- Guides a 30 mm cable bundle through a robot's hollow elbow reducer, and keeps the bundle away from gears and grease.
- It stands still with the lower arm. Datum: the arm's flat seat, with distances along the elbow axis.
- Arm: bore 40 mm, 20 mm long from the seat; four M4 threads on a 56 mm circle. Bolt washers leave 75 mm diameter free on the seat.
- Reducer shaft and gear: 44 mm bore, turning round the tube at up to about 2,400 rpm.
- Shaft seal 40 x 52 x 7 in the elbow housing, 109 to 116 mm from the seat. It swings 160° either way on the tube at up to 210° a second.
- The bundle twists and rubs at both mouths.
- Yearly need: 200.

Seal and arm bore both call for 40 mm outside, and the reducer's 44 mm bore then clears the tube by 2 mm all round. A 2.5 mm wall leaves a 35 mm bore for the 30 mm bundle.

The tube is turned from 6061 aluminium and hard-anodised, because a seal lip runs on it. It measures 39.96 mm, a close sliding fit in the arm. From the seat it is 126 mm long, so it ends 10 mm beyond the seal, with a 1 mm chamfer to lead the lip on.

A flange of 68 mm diameter and 4 mm thickness takes the four M4 screws and stays inside the ring of bolt washers. The bore's mouth at the flange is rounded to 2 mm, where the bundle bends in. The far mouth, where the bundle twists and rubs too, is rounded to 1 mm, because the edges of a plain 0.5 mm chamfer would chafe the bundle; the chamfer outside leaves 1.48 mm of wall there, which is enough.

The model, in FreeCAD:

```python
"""J3 cable tube."""

import math
import FreeCAD as App
import Part
from FreeCAD import Vector

FIT = 0.04
CLEARANCE = {3: 3.4, 4: 4.5, 5: 5.5, 6: 6.6, 8: 9, 10: 11, 12: 13.5}
ELBOW_PAD_Y = -170
J3_TUBE_D, J3_TUBE_END = 40, -44


def ring(d, count, spot=(0, 0), start=None):
    """A bolt circle; it starts half a pitch off the first axis unless told."""
    turns = [math.radians((180 / count if start is None else start) + 360 * k / count) for k in range(count)]
    return [(spot[0] + d / 2 * math.cos(t), spot[1] + d / 2 * math.sin(t)) for t in turns]


def bolted(mouth, floor, m, spots):
    """Clearance holes for screws of thread m."""
    return [Part.makeCylinder(CLEARANCE[m] / 2, floor - mouth, Vector(x, y, mouth)) for x, y in spots]


def cable_tube(d, wall, length, flange, thick, edge=0.5):
    """A tube that carries the harness through a hollow reducer; z = 0 at the flange's seat."""
    bore, outer, rim = d / 2 - wall, (d - FIT) / 2, flange / 2
    entry, lip, chamfer = 2, 1, 1  # bore radius at the flange, bore radius and outside chamfer at the far end
    slant = math.sqrt(0.5)

    outside = Part.makePolygon([
        Vector(bore + entry, 0, -thick),
        Vector(rim - edge, 0, -thick),
        Vector(rim, 0, -thick + edge),
        Vector(rim, 0, -edge),
        Vector(rim - edge, 0, 0),
        Vector(outer, 0, 0),
        Vector(outer, 0, length - chamfer),
        Vector(outer - chamfer, 0, length),
        Vector(bore + lip, 0, length),
    ])
    far_round = Part.Arc(
        Vector(bore + lip, 0, length),
        Vector(bore + lip * (1 - slant), 0, length - lip * (1 - slant)),
        Vector(bore, 0, length - lip),
    ).toShape()
    inside = Part.LineSegment(Vector(bore, 0, length - lip), Vector(bore, 0, -thick + entry)).toShape()
    entry_round = Part.Arc(
        Vector(bore, 0, -thick + entry),
        Vector(bore + entry * (1 - slant), 0, -thick + entry * (1 - slant)),
        Vector(bore + entry, 0, -thick),
    ).toShape()

    half_section = Part.Face(Part.Wire(outside.Edges + [far_round, inside, entry_round]))
    return half_section.revolve(Vector(0, 0, 0), Vector(0, 0, 1), 360)


J3_TUBE_BOLTS = ring(56, 4)
J3_TUBE = cable_tube(J3_TUBE_D, 2.5, J3_TUBE_END - ELBOW_PAD_Y, 68, 4)
J3_TUBE_CUTS = bolted(-4, 1, 4, J3_TUBE_BOLTS)

result = J3_TUBE.cut(J3_TUBE_CUTS)
Part.show(result)
```
